A robot's elbow is open at the back so that its roll motor can go in. Design the lid, 400 a year.

Datum: the plane of the lid's rim, u across and v up. The elbow's rim runs from u = -64 to 64 and from v = -83 to 126, with 17 mm corner radii. It has six M5 threads, at (±43, 116), (±55, 30) and (±55, -62). The rim is 7 mm wide, and widens to round lands of 7 mm radius at the threads and at (-33, 116) and (46, -73). A rubber gasket 1 mm thick goes between.

The motor, 60 mm square, stands out of the opening at a slant. Its end face lies between v = -29 and 29, 8 mm above the rim plane at the bottom and 24 at the top.

The lid swings with the elbow inside a window of the lower arm. The part of the lid below v = 35 passes an edge of the window that is rounded to a radius of 110 mm about the elbow's axis. That axis runs along u, at v = 0 and 62.5 mm below the rim plane. For the part above v = 35 the window opens out and leaves room.

Air inside reaches 0.35 bar, and solvent and paint mist settle outside. Fitters open the lid to reach the motor.

With the motor's upper edge 24 mm above the rim, the lid has to be a deep dome. I cast it in sand from A356, 32 mm high with a 4 mm crown. That leaves 28 mm inside, and 4 mm over the motor.

The sides draw in as they rise, the lower one most. That keeps the part below v = 35 within 107 mm of the elbow's axis, 3 mm clear of the window's rounded edge, and also lets the pattern leave the sand. The rim is faced for the gasket.

On about 26,500 mm², 0.35 bar makes 930 N, or 155 N for each of the six M5. The screws sit on seats 10 mm above the rim, in notches 12.7 mm wide, over bosses that run out into the wall. A fitter who opens it will find the gasket stuck, so screws in two M5 jacking holes, at opposite corners, push the lid off evenly. Each opens into a neighbouring screw's notch.

The part in build123d (millimetres):

```python
"""Elbow cover."""

from math import acos, atan2, cos, degrees, dist, radians, sin, tan
from typing import NamedTuple
from build123d import *

DRAFT = tan(radians(1.2))
STOCK = 2  # on cast faces that are machined
COVER_WALL = 4
LEAD = 0.5  # lead-in of a seat
POINT = tan(radians(20))  # a 140 degree drill's cone
PITCH = {3: 0.5, 4: 0.7, 5: 0.8, 6: 1, 8: 1.25, 12: 1.75, 16: 1.5, 32: 1.5}
CLEAR = {3: 3.4, 4: 4.5, 5: 5.5, 6: 6.6, 8: 9}
NOTCH = 12.7  # width of the notches for cover screws
FLIP = Rot(180, 0, 0)
ARM_SEAT = 10
ELBOW_RIGHT = -66
ELBOW_LEFT = 62
ELBOW_EDGE = 16
SEAM_LOW = -83
SEAM_HIGH = 126
ELBOW_CROWN = [(7, 0.8, 0.8, 2.5), (14, 3.5, 3.5, 9), (21, 9, 10, 18), (27, 17, 19, 28), (30.5, 26, 29, 38), (32, 35, 39, 48)]


def facing(way, at=0.0):
    """The plane that looks along way."""
    planes = {"+Z": Plane.XY.offset(at), "-Z": Plane((0, 0, at), (1, 0, 0), (0, 0, -1)), "-Y": Plane.XZ.offset(-at), "+Y": Plane((0, at, 0), (1, 0, 0), (0, 1, 0)),
              "+X": Plane.YZ.offset(at), "-X": Plane((at, 0, 0), (0, 1, 0), (-1, 0, 0))}
    return planes[way]


def spots(way, at, points):
    """A place at each point, with its z along way. Points are (x, y) on Z planes, (x, z) on Y planes and (y, z) on X planes."""
    flip = 1 if way in ("+Z", "-Y", "+X") else -1
    return [facing(way, at).location * Pos(u, flip * v) for u, v in points]


def spot(way, at, point=(0, 0)):
    return spots(way, at, [point])[0]


def polar(r, angle, centre=(0, 0)):
    return centre[0] + r * cos(radians(angle)), centre[1] + r * sin(radians(angle))


def corners(u0, u1, v0, v1, r):
    """The corner circles of a rounded rectangle."""
    return [(u1 - r, v0 + r, r), (u1 - r, v1 - r, r), (u0 + r, v1 - r, r), (u0 + r, v0 + r, r)]


def wrap(circles, inset=0.0):
    """The closed line round circles (u, v, r), anticlockwise; a negative r is a hollow. Gives (start, middle, end, r) of each arc; straights lie between them."""
    circles = [(u, v, r - inset) for u, v, r in circles]
    normals = [degrees(atan2(b[1] - a[1], b[0] - a[0]) - acos(round((a[2] - b[2]) / dist(a[:2], b[:2]), 12))) for a, b in zip(circles, circles[1:] + circles[:1])]
    arcs = []
    for (u, v, r), come, go in zip(circles, normals[-1:] + normals, normals):
        sweep = (go - come) % 360 if r > 0 else -((come - go) % 360)
        arcs.append((*(polar(r, come + sweep * f, (u, v)) for f in (0, 0.5, 1)), r))
    return arcs


def outline(circles, inset=0.0, plane=Plane.XY):
    """The face inside wrap(circles), on a plane."""
    arcs = wrap(circles, inset)
    with BuildSketch(plane) as sketch:
        with BuildLine():
            for (start, middle, end, _), following in zip(arcs, arcs[1:] + arcs[:1]):
                ThreePointArc(start, middle, end)
                if dist(end, following[0]) > 1e-4:
                    Line(end, following[0])
        make_face()
    return sketch.sketch.face()


def prism(face, way, a, b):
    """A sketch drawn out along X, Y or Z from a to b."""
    plane = facing("-Y", b) if way == "Y" else facing("+" + way, a)
    with BuildPart() as part:
        extrude(plane.location * face, amount=b - a, dir=plane.z_dir)
    return part.part


def tapered(circles, z0, z1, slope=1.5 * DRAFT):
    """An outline drawn out along z. It has its given size at z = 0 and grows upward."""
    with BuildPart() as part:
        loft([outline(circles, -z * slope, facing("+Z", z)) for z in (z0, z1)], ruled=True)
    return part.part


def turned(profile, place=Location(), blends=()):
    """A profile of (r, z) revolved about the z of a place. blends: (index of a corner, radius)."""
    with BuildPart() as part:
        with BuildSketch(Plane(place * Rot(90, 0, 0))) as sketch:
            Polygon(*profile, align=None)
            for k, r in blends:
                fillet(sketch.vertices().sort_by_distance((*profile[k], 0))[0], r)
        revolve(axis=Axis(place))
    return part.part


def rod(d, way, a, b, centre=(0, 0), bore=0):
    """A cylinder along X, Y or Z from a to b."""
    return turned([(bore / 2, 0), (d / 2, 0), (d / 2, b - a), (bore / 2, b - a)], spot("+" + way, a, centre))


def block(x0, x1, y0, y1, z0, z1, edge=0):
    with BuildPart() as part:
        with Locations((x0, y0, z0)):
            Box(x1 - x0, y1 - y0, z1 - z0, align=(Align.MIN,) * 3)
        if edge:
            fillet(part.edges(), edge)
    return part.part


class Cut(NamedTuple):
    """Like features, each under a place whose z points out of the work.

    kind: "tap" (d is the thread), "drill", "ream", "mill" (a round recess), "seat" (a bore that fits, with a lead-in),
    "slot" or "keyseat" (runs for `run` along the place's x), "keyway" (reaches `run` from the axis), "face" (a cutter of d goes round the circles in `run`)
    or "back" (the far side of a wall, faced through the hole `cored`).
    above: how far metal stands over the place. cored: the hole that the casting already has in its floor. lead: a seat's chamfer.
    in_line: a seat that is bored in one set-up with the other seat of its joint.
    """
    kind: str
    name: str
    places: list
    d: float
    depth: float
    through: bool = False
    above: float = 0.0
    cored: float = 0.0
    run: object = None
    lead: float = LEAD
    in_line: bool = False

    @property
    def core(self):
        return round(self.d - PITCH[self.d], 1) if self.kind == "tap" else self.d - 0.2 * (self.kind == "ream")

    @property
    def drilled(self):
        """Depth of the drill's full diameter."""
        if self.kind == "ream":
            return self.depth + 1 + 1.5 * self.through
        return self.depth + (0.3 if self.through else 2 * PITCH[self.d] if self.kind == "tap" else 0)


def tapped(name, places, d, depth, through=False):
    return Cut("tap", name, places, d, depth, through)


def drilled(name, places, d, depth):
    return Cut("drill", name, places, d, depth, True)


def cutter(c):
    """What a feature takes out, about its place."""
    r, top = c.d / 2, c.above + 0.01 * (c.depth > 0)
    if c.kind == "face":
        return prism(outline(c.run, -r), "Z", 0, c.above + 1)
    if c.kind == "keyway":
        return block(0, c.run, -r, r, -c.depth - 1, 1)
    if c.kind == "back":
        return rod(c.d, "Z", -c.depth, 0)
    if c.kind in ("slot", "keyseat"):
        return prism(outline([(0, 0, r), (c.run, 0, r)]), "Z", -c.depth, c.above + 1)
    if c.kind == "seat":
        return turned([(0, top), (r + c.lead + top, top), (r, -c.lead), (r, -c.depth), (0, -c.depth)])
    if c.kind == "mill" or c.through:
        return turned([(0, c.above + 1), (r, c.above + 1), (r, -c.depth), (0, -c.depth)])
    core = c.core / 2
    return turned([(0, top + 1), (r, top + 1), *([(r, -c.depth), (core, -c.depth)] if core < r else []), (core, -c.drilled), (0, -c.drilled - core * POINT)])


def machine(cuts):
    """Cuts the features into the part that is being built."""
    for c in cuts:
        tool = cutter(c)
        add([place * tool for place in c.places], mode=Mode.SUBTRACT)


def cast(skin, room, cuts):
    """A casting: its skin, less the room that cores make, then machined."""
    with BuildPart() as part:
        add(skin)
        add(room, mode=Mode.SUBTRACT)
        machine(cuts)
    return part.part


def screw_bosses(screws, r):
    """Inside a cover, each runs out into the wall and has draft."""
    return [Pos(u, v) * Rot(0, 0, a) * tapered([(0, 0, r), (14, 0, r - 0.5)], -10, 40) for u, v, a in screws]


def cover_cuts(circles, screws, jacks, thread, seat, top):
    """A jacking hole shares its notch with the nearest screw."""
    places = [Pos(u, v, seat) * Rot(0, 0, a) for u, v, a in screws + jacks]
    links = [(u, v, min((Vector(x - u, y - v) for x, y, _ in screws), key=abs)) for u, v, _ in jacks]
    return [Cut("face", "rim", [FLIP], 32, 0, above=STOCK, run=[(u, -v, r - 12) for u, v, r in circles[::-1]]),
            Cut("slot", "notches", places, NOTCH, 0, above=top - seat, run=16),
            *(Cut("slot", "shared notch", [Plane((u, v, seat), way, (0, 0, 1)).location], NOTCH, 0, above=top - seat, run=way.length) for u, v, way in links),
            drilled("screws", places[:len(screws)], CLEAR[thread], seat), tapped("jacking holes", places[len(screws):], thread, seat, True)]


ELBOW_HALF = (ELBOW_LEFT - ELBOW_RIGHT) / 2
ELBOW_BACK = corners(-ELBOW_HALF, ELBOW_HALF, SEAM_LOW, SEAM_HIGH, ELBOW_EDGE + 1)
ELBOW_SCREWS = [(side * u, v, 90 - side * (90 - a)) for u, v, a in ((43, 116, 90), (55, 30, 0), (55, -62, 0)) for side in (1, -1)]
ELBOW_JACKS = [(-33, 116, 90), (46, -73, 270)]
ELBOW_BOSSES = [*ELBOW_SCREWS, *ELBOW_JACKS, (51, -68, 315)]  # the last fills the corner between two others


def elbow_cover():
    """Skin, room and cuts."""
    top = ELBOW_CROWN[-1][0]

    def level(z, side, high, low, wall=0.0):
        return outline(corners(side + wall - ELBOW_HALF, ELBOW_HALF - side - wall, SEAM_LOW + low + wall, SEAM_HIGH - high - wall, ELBOW_EDGE + 1 - wall), plane=facing("+Z", z))

    with BuildPart() as skin:
        loft([level(*row) for row in [(-STOCK, -0.1, -0.1, -0.3), *ELBOW_CROWN]])
    with BuildPart() as room:
        loft([level(-STOCK - 3, 0, 0, 0, COVER_WALL)] + [level(z * (top - COVER_WALL) / top, *insets, COVER_WALL * (1.2 - z / top)) for z, *insets in ELBOW_CROWN])
        add(screw_bosses(ELBOW_BOSSES, 9.5), mode=Mode.SUBTRACT)
    return skin.part, room.part, cover_cuts(ELBOW_BACK, ELBOW_SCREWS, ELBOW_JACKS, 5, ARM_SEAT, top)


result = cast(*elbow_cover())
```
